- Top housing of a small robot with camera face, two wheels and lidded treat bin. 20,000 a year.
- Datum: floor under the axle's middle; x sideways, y rearward, z up, in mm.
- Lower housing: level joint at z 56, with a tongue 2.2 high, 1.3 to 2.6 in from the skin, broken at the wheels and for 26.5 either side of the middle at the nose, 8.5 at the tail; screws from below, through pillars that end at (±56, -38, 87) and (±43, 93, 97).
- Wheels: 100 across, axle at z 50, outward from x ±72.5.
- Face: oval, 61 wide, z 58 to 134.7; screws at (±37, -42, 88.4).
- Bin: 110 across, centred on y 46; tray screws at z 105.3: (±52, 12.2), (±55, 74.5).
- Lid: joint level at z 112 behind y 57, curving up ahead; hinge screws at (±23, -17, 122.5); 8 x 4 magnets at (±58.8, 59.5); it rests on rubber feet, 8 across and 2.2 thick, at (±56, 17).
- Tail, at z 67.6: USB-C at x 17.5, 10 mm button at 2.7, lamps at -9.5, -16.7 and -23.9, reset pin at -30.5.
- White and glossy, no screws visible; a paw presses with 30 N.
- Room: 225 x 225, 170 high.

Nearly everything here can be reached from above or below, so the shell is moulded in white ABS and drawn upward. Only the face window and the tail's openings face sideways; each gets one slide.

The skin is 2.8 mm. Deck and bin wall are one with it, so above its tray the bin opens toward the body only at the slot for the lid's arm. All screws come from below, into cored bosses that hang from dome and deck: 4.4 mm across for the tray, 5.8 mm for the rest. Nothing shows outside.

The wheel arches have a radius of 52 mm, 2 mm more than the wheels. Inboard of each, a thin wall hangs down to the joint and shuts the wheel's room off from the inside.

The magnets' pockets open downward and leave 0.9 mm of deck above them. The lid still feels the pull, and no magnet can come out into the bin. A notch at the rear of the deck lets a finger under the lid.

The part in build123d (millimetres):

```python
"""Upper shell."""

import functools
import math
from build123d import *

SEAM, TOP, NOSE, TAIL = 56, 150, 78, 122.5
PEAK, CREST_FULL = 31, (1.85, 2.5)  # y of the dome's top; how full its crest is ahead of it and behind (2: an ellipse)
FENDER_FRONT, FENDER_REAR, FENDER_HIGH, FENDER_FULL = 67.5, 62.5, 59, 2.1
DOME_HALF = (61, 80, 86)  # this and the next three: in front, on top, behind
DOME_FULL = (1.95, 2.25, 2.4)
BLEND = (19, 12, 5)  # legs of the blend from dome to fender
FLARE = (0.06, 0, -0.15)  # slope of the fender along the axle
SIDE, SIDE_CROWN, SIDE_LEAN, SIDE_EDGE, SIDE_END = 96, 0.1, 0.06, 4.5, 43
SKIN_DRAFT = 0.03
WALL = 2.8
REVEAL = 0.3
TONGUE_HIGH = 2.2
REBATE = (1.1, 3.5)
NOSE_GAP, TAIL_GAP = 26, 8  # the rebate stops this far from the middle
PILOT = 2.3
BOSS = 5.8
FINE_PILOT = 1.75
FINE_BOSS = 4.4
SHELL_POSTS = [(s * x, y, z) for x, y, z in ((56, -38, 87), (43, 93, 97)) for s in (1, -1)]  # z: where pillar and boss meet
AXLE = 50
ARCH = 52
WELL = 70.5
HUB_SLOT = 8.2
DECK = 112
DECK_BEND = 57
DECK_R = 102
BIN_Y, BIN_R, BIN_FOOT = 46, 55, 105.3
NOTCH_HALF, NOTCH_Y, NOTCH_Z = 10.6, 107.8, 107
PAD_X = 56
PAD_Y = 17
PAD_D = 8
PAD_SUNK = 0.6
DIMPLE_X, DIMPLE_Y, DIMPLE_DEEP = 60.4, 50, 0.3
MAGNET_X = 58.8
MAGNET_Y = 59.5
MAGNET_D = 8
MAGNET_T = 4
MAGNET_SKIN = 0.9
MAGNET_SEAT = MAGNET_D + 0.2
SLOT_HALF, SLOT_Y = 7.6, -11.5
ARM_SEAT = 133.4
HINGE_X = 23
HINGE_Y = -17
HINGE_SEAT = 122.5
TRAY_EARS = [(s * x, y) for x, y in ((52, 12.2), (55, 74.5)) for s in (1, -1)]
OVAL_HALF = 30.5
OVAL_LOW = 58
OVAL_HIGH = 134.7
FACE_EAR_X, FACE_EAR_Y, FACE_EAR_Z, FACE_EAR_T = 37, -42, 86, 2.4
PORT_Z, PORT_FLOOR, PORT_BACK, RECESS_R = 67.6, 118.6, 117.1, 6.7
USB_X, BUTTON_X, BUTTON_D, RESET_X = 17.5, 2.7, 10, -30.5
LIGHTS_X, LIGHT_D = [-9.5 - 7.2 * k for k in range(3)], 3.5
USB_W = 8.94
USB_H = 3.26
USB_LAND_HALF, USB_LAND_Y = 5.7, PORT_FLOOR - 1.2  # the board under it reaches into the wall
REAR_Z = PORT_Z - USB_H / 2
GUIDE_Y = 112.6
PARTITION = (68.7, 69.8)
PARTITION_DRAFT = 0.6
SIDES = (1, -1)


def tan(degrees):
    return math.tan(math.radians(degrees))


def polar(r, degrees):
    return r * math.cos(math.radians(degrees)), r * math.sin(math.radians(degrees))


def across(y):
    """The plane square to y at y, with x to the right and z up."""
    return Plane.XZ.offset(-y)


def peg(tip, root, d, draft=0.8):
    """A round boss or core pin, d across at its tip, that widens toward its root."""
    way = Vector(root) - Vector(tip)
    plane = Plane(tip, z_dir=way)
    return Solid.make_cone(d / 2, d / 2 + way.length * tan(draft), way.length, plane) if draft else Solid.make_cylinder(d / 2, way.length, plane)


def post(x, y, tip, root, d, draft=0.8):
    return peg((x, y, tip), (x, y, root), d, draft)


def pilot(mouth, floor, d):
    """A cored hole for a thread-forming screw: d across at its mouth, drafted, and no deeper than its pin bears."""
    mouth, way = Vector(mouth), Vector(floor) - Vector(mouth)
    depth = min(way.length, 6.5 * d)
    return peg(mouth + way.normalized() * depth, mouth - way.normalized() * 0.2, d - 2 * depth * tan(0.8))


def block(u, v, tip, root, draft=0.6, radius=0, plane=Plane.XY):
    """A rib or pocket that spans u and v at its tip and widens toward its root."""
    wires = []
    for level in (tip, root):
        grow = abs(level - tip) * tan(draft)
        with BuildSketch(plane.offset(level)) as outline:
            with Locations((sum(u) / 2, sum(v) / 2)):
                size = abs(u[1] - u[0]) + 2 * grow, abs(v[1] - v[0]) + 2 * grow
                RectangleRounded(*size, radius + grow) if radius else Rectangle(*size)
        wires.append(outline.sketch.wire())
    return Solid.make_loft(wires, ruled=True)


def lofted(*outlines):
    """A straight loft between polygons."""
    return Solid.make_loft([Wire.make_polygon(points) for points in outlines], ruled=True)


def meets(body, point, way):
    """The last point of a body along a line."""
    return max((p for p, _ in body.find_intersection_points(Axis(point, way))), key=Vector(way).dot)


def ceiling(body, x, y):
    return meets(body, (x, y, 0), (0, 0, 1)).Z


def solve(outside, low, high):
    for _ in range(40):
        mid = (low + high) / 2
        low, high = (low, mid) if outside(mid) else (mid, high)
    return mid


def reach(turn, front, rear, high, peak, full):
    """The radius of a side outline, at an angle about the seam's middle: 0 ahead, pi behind."""

    def outside(r):
        y, z = -r * math.cos(turn) - peak, r * math.sin(turn)
        y *= 1 + SKIN_DRAFT * z / max(abs(y), 40)
        n = full[y > 0]
        return abs(y / (rear - peak if y > 0 else front + peak)) ** n + abs(z / high) ** n > 1

    return solve(outside, 20, 200)


def round_axle(turn, sizes):
    front, top, rear = sizes
    u = -math.cos(turn)
    return top + (rear - front) / 2 * u + ((front + rear) / 2 - top) * u * u


def section(turn, inset, sunk=0):
    """Spline poles (x, radius) of the upper skin's section at that angle: dome, blend, fender, edge, side."""
    crest = reach(turn, NOSE - inset, TAIL - inset, TOP - SEAM - inset + sunk, PEAK, CREST_FULL)
    barrel = reach(turn, FENDER_FRONT - inset, FENDER_REAR - inset, FENDER_HIGH - inset + sunk, 0, (FENDER_FULL, FENDER_FULL))
    half, n, blend, flare = (round_axle(turn, sizes) for sizes in (DOME_HALF, DOME_FULL, BLEND, FLARE))
    half -= inset * round_axle(turn, (0.8, 1, 1.1))
    dome = lambda x: crest * max(1 - (x / half) ** n, 0) ** (1 / n)
    fender = lambda x: barrel + flare * (x - 90)
    side = lambda r: SIDE - inset - SIDE_CROWN * (r - AXLE) - SIDE_LEAN * r * math.sin(turn)
    crease = solve(lambda x: dome(x) < fender(x), 0, half)
    leave = solve(lambda x: math.hypot(x - crease, dome(x) - fender(crease)) < blend, 0, crease)
    slope = (dome(leave + 0.01) - dome(leave - 0.01)) / 0.02
    knee = (fender(0) - dome(leave) + slope * leave) / (slope - flare)
    corner, edge = side(fender(side(barrel))), SIDE_EDGE - 0.7 * inset
    land, rim = crease + blend, fender(corner)
    poles = [(x, dome(x)) for x in (leave * math.sin(0.15 * k) / math.sin(1.2) for k in range(9))]
    poles += [((leave + 2 * knee) / 3, (dome(leave) + 2 * fender(knee)) / 3)]
    poles += [(x, fender(x)) for x in ((land + 2 * knee) / 3, land, (land + corner - edge) / 2, corner - edge)]
    poles += [(corner - edge / 5, rim - edge / 12)]
    poles += [(side(r), r) for r in (rim - edge, (rim - edge + SIDE_END) / 2, SIDE_END)]
    return [(-x, r) for x, r in poles[:0:-1]] + poles


def spline(poles, closed=False):
    if closed:
        return Edge.make_bspline(poles, list(range(len(poles) + 1)), 3, periodic=True)
    return Edge.make_bspline(poles, [0] * 3 + list(range(len(poles) - 2)) + [len(poles) - 3] * 3, 3)


@functools.cache
def dome_body(inset=0):
    """All above the seam, lofted round a line along x through the seam's middle; with inset, the same that far inside the skin."""
    sunk = 0.4 * inset
    turns = [math.pi * k / 24 for k in range(25)]
    skin = Shell.make_loft([Wire(spline([(x, -r * math.cos(a), SEAM - sunk + r * math.sin(a)) for x, r in section(a, inset, sunk)])) for a in turns]).face()
    left, *seams, right = skin.edges().sort_by(Axis.X)
    chords = [Edge.make_line(e @ 0, e @ 1) for e in (left, right)]
    return Solid(Shell([skin, Face(Wire([left, chords[0]])), Face(Wire([right, chords[1]])), Face(Wire(seams + chords))]))


def plan(inset):
    """Spline poles of the seam's outline."""
    front = [(x, -r) for x, r in section(0, inset)]
    return [(front[0][0], 0), *front, (front[-1][0], 0), *section(math.pi, inset)[::-1]]


def seam_band(insets, low, high, gap):
    """A strip along the seam for the tongue or its rebate, broken at nose and tail."""
    outer, inner = (Wire(spline([(x, y, low) for x, y in plan(inset)], True)) for inset in insets)
    strip = Solid.extrude(Face(outer, [inner]), (0, 0, high - low))
    return strip.cut(block((-NOSE_GAP - gap, NOSE_GAP + gap), (-90, 0), 0, 70, 0), block((-TAIL_GAP - gap, TAIL_GAP + gap), (0, 130), 0, 70, 0))


def under_deck(lift=0):
    """All below the lid's joint, or below a face that far above it."""
    arc = [(DECK_BEND - y, DECK + DECK_R - z) for z, y in (polar(DECK_R - lift, a) for a in (0, 30, 60))]
    with BuildSketch(Plane.YZ.offset(-150)) as side:
        with BuildLine():
            ThreePointArc(*arc)
            Polyline(arc[2], (-150, arc[2][1]), (-150, 0), (180, 0), (180, arc[0][1]), arc[0])
        make_face()
    return Solid.extrude(side.sketch.face(), (300, 0, 0))


def on_deck(x, y, lift=0):
    """A place on the curved part of the deck, with z square to it."""
    tilt = math.degrees(math.asin((DECK_BEND - y) / DECK_R))
    return Location((x, y, DECK + DECK_R - polar(DECK_R, tilt)[0]), (-tilt, 0, 0)) * Location((0, 0, lift))


def arch(side, radius, inner, lean=0):
    """A wheel's room outside x = inner: round over the axle, and open downward."""
    y, z = polar(radius, 2)
    with BuildSketch(Plane.YZ.offset(side * 50)) as outline:
        with BuildLine():
            ThreePointArc((y, AXLE + z), (0, AXLE + radius), (-y, AXLE + z))
            Polyline((-y, AXLE + z), (-y - 2, AXLE + z - 2 / tan(2)), (y + 2, AXLE + z - 2 / tan(2)), (y, AXLE + z))
        make_face()
    prism = Solid.extrude(outline.sketch.face(), (side * 100, 0, 0))
    return prism.split(Plane((side * inner, 0, SEAM), z_dir=(side, 0, -lean)))


def partition(side, faces, tip, root):
    """The wall that shuts a wheel's room off from the inside. Behind the wheel it turns out to meet the skin."""
    def outline(z):
        grow = abs(z - tip) * tan(PARTITION_DRAFT)
        inner, outer = faces[0] - grow, faces[1] + grow
        knee = lambda x: (x, ARCH + 5 + (WELL - x) * tan(22.5))
        corners = [(inner, -80), (outer, -80), knee(outer), Vector(knee(outer)) + (20, 20), Vector(knee(inner)) + (20, 20), knee(inner)]
        return [(side * Vector(p).X, Vector(p).Y, z) for p in corners]

    return lofted(outline(tip), outline(root))


def oval(grow, draft):
    """The face's outline, drawn through the front wall; it widens forward by draft."""
    slope, wires = tan(draft), []
    for y in (-110, -12):
        with BuildSketch(across(y)) as outline:
            with Locations((0, (OVAL_LOW + OVAL_HIGH) / 2 + 28 * slope)):
                Ellipse((OVAL_HIGH - OVAL_LOW) / 2 + grow - slope * (y + 49), OVAL_HALF + grow - slope * (y + 54), rotation=90)
        wires.append(outline.sketch.wire())
    return Solid.make_loft(wires, ruled=True)


def face_window():
    return oval(0, 0.8).split(Plane((0, -15.5, OVAL_HIGH), z_dir=(0, -1, 0.62)))


def hinge_slot():
    """In two shares that meet on a leaning plane, each with its own draft: the one ahead widens downward, the one behind upward."""
    lean = Plane((0, BIN_Y - BIN_R + 0.7, BIN_FOOT), z_dir=(0, -1, -tan(6.5)))
    ahead = block((0.25 - SLOT_HALF, SLOT_HALF - 0.25), (SLOT_Y - 1.5, -5), ARM_SEAT + 0.4, BIN_FOOT - 2)
    behind = block((-SLOT_HALF - 0.15, SLOT_HALF + 0.15), (SLOT_Y + 0.3, -5), BIN_FOOT, 141)
    return ahead.split(lean), behind.split(lean, Keep.BOTTOM)


def rear_ports():
    """The recess, and the holes for socket, button, lights and reset pin."""
    span = (BUTTON_X - RECESS_R, USB_X + RECESS_R + 1)
    recess = block(span, (PORT_Z - RECESS_R, PORT_Z + RECESS_R), -PORT_FLOOR, -TAIL - 2, 4, RECESS_R - 0.1, Plane.XZ)
    usb = block((USB_X - USB_W / 2 - 0.25, USB_X + USB_W / 2 + 0.25), (PORT_Z - USB_H / 2 - 0.25, PORT_Z + USB_H / 2 + 0.25), 3 - PORT_BACK, -TAIL, 0, 1.6, Plane.XZ)
    holes = [(BUTTON_X, BUTTON_D + 0.5), (RESET_X, 1.5), *((x, LIGHT_D) for x in LIGHTS_X)]
    return [recess, usb, *(peg((x, GUIDE_Y, PORT_Z), (x, TAIL + 2, PORT_Z), d, 0) for x, d in holes)]


def finger_notch(grow=0):
    half, wires = NOTCH_HALF + grow, []
    for y, sag in ((NOTCH_Y - grow, 0), (NOTCH_Y + 10, 1)):
        with BuildSketch(across(y)) as outline:
            with Locations((0, NOTCH_Z - grow - sag)):
                Trapezoid(2 * half - 1.5, 12, 97, align=(Align.CENTER, Align.MIN))
            fillet(outline.vertices().group_by(Axis.Y)[0], 3 + grow)
        wires.append(outline.sketch.wire())
    return Solid.make_loft(wires, ruled=True).split(Plane((0, NOTCH_Y - grow + 0.7, NOTCH_Z), z_dir=(0, 1, 0.1)))


@functools.cache
def upper_walls():
    """The upper shell before its side openings."""
    inside = dome_body(WALL) & under_deck(-WALL)
    bosses = SHELL_POSTS + [(s * x, y, z) for x, y, z in ((FACE_EAR_X, FACE_EAR_Y, FACE_EAR_Z + FACE_EAR_T), (HINGE_X, HINGE_Y, HINGE_SEAT)) for s in SIDES]
    magnet = DECK - MAGNET_SKIN
    with BuildPart() as room:
        add(inside)
        standing = [post(0, BIN_Y, BIN_FOOT, TOP, 2 * BIN_R + 4), finger_notch(1.8)]  # bin wall
        standing += [post(x, y, z, TOP, BOSS) for x, y, z in bosses] + [post(x, y, BIN_FOOT, TOP, FINE_BOSS) for x, y in TRAY_EARS]
        standing += [post(s * MAGNET_X, MAGNET_Y, magnet - MAGNET_T - 0.2, DECK, MAGNET_D + 2.6) for s in SIDES]
        standing += [partition(s, PARTITION, SEAM - 2, 125) for s in SIDES]
        standing += [block((BUTTON_X - 9, USB_X + 9), (PORT_BACK + 0.1, TAIL), PORT_Z - 8.4, 100, 0.6)]  # backs the recess
        add(standing, mode=Mode.SUBTRACT)
        add(block((USB_X - USB_LAND_HALF - 0.4, USB_X + USB_LAND_HALF + 0.4), (GUIDE_Y, USB_LAND_Y + 0.2), REAR_Z + 0.5, SEAM - 1))  # takes the board under the socket
    with BuildPart() as shell:
        add(dome_body() & under_deck())
        split(bisect_by=Plane.XY.offset(SEAM + REVEAL))
        add(seam_band(REBATE, SEAM - 1, SEAM + TONGUE_HIGH + 0.3, 0), mode=Mode.SUBTRACT)
        add(room.part, mode=Mode.SUBTRACT)
        add(peg((-WELL - 1, 0, AXLE), (WELL + 1, 0, AXLE), 2 * HUB_SLOT, 0), mode=Mode.SUBTRACT)
        add([post(0, BIN_Y, BIN_FOOT - 1, TOP, 2 * BIN_R), *hinge_slot(), finger_notch()], mode=Mode.SUBTRACT)
        add([pilot((x, y, z), (x, y, ceiling(inside, x, y) - 0.3), PILOT) for x, y, z in bosses], mode=Mode.SUBTRACT)
        add([pilot((x, y, BIN_FOOT), (x, y, max(ceiling(inside, x, y) - 0.3, BIN_FOOT + 5.1)), FINE_PILOT) for x, y in TRAY_EARS], mode=Mode.SUBTRACT)
        for s in SIDES:
            seat = Plane(on_deck(s * PAD_X, PAD_Y, -PAD_SUNK))
            add(post(s * PAD_X, PAD_Y - 0.2, DECK, DECK + 14, PAD_D + 0.3, 1).split(seat), mode=Mode.SUBTRACT)
            add(post(s * MAGNET_X, MAGNET_Y, magnet, BIN_FOOT - 1, MAGNET_SEAT, 0.6), mode=Mode.SUBTRACT)
            add(post(s * DIMPLE_X, DIMPLE_Y, DECK - DIMPLE_DEEP, DECK + 1, PAD_D, 10), mode=Mode.SUBTRACT)
    return shell.part


def fender_arches():
    return [arch(s, ARCH, WELL + 3) for s in SIDES]


@functools.cache
def make_upper_shell():
    with BuildPart() as shell:
        add(upper_walls())
        add(fender_arches(), mode=Mode.SUBTRACT)
        add(face_window(), mode=Mode.SUBTRACT)
        add(rear_ports(), mode=Mode.SUBTRACT)
    return shell.part


result = make_upper_shell()
```
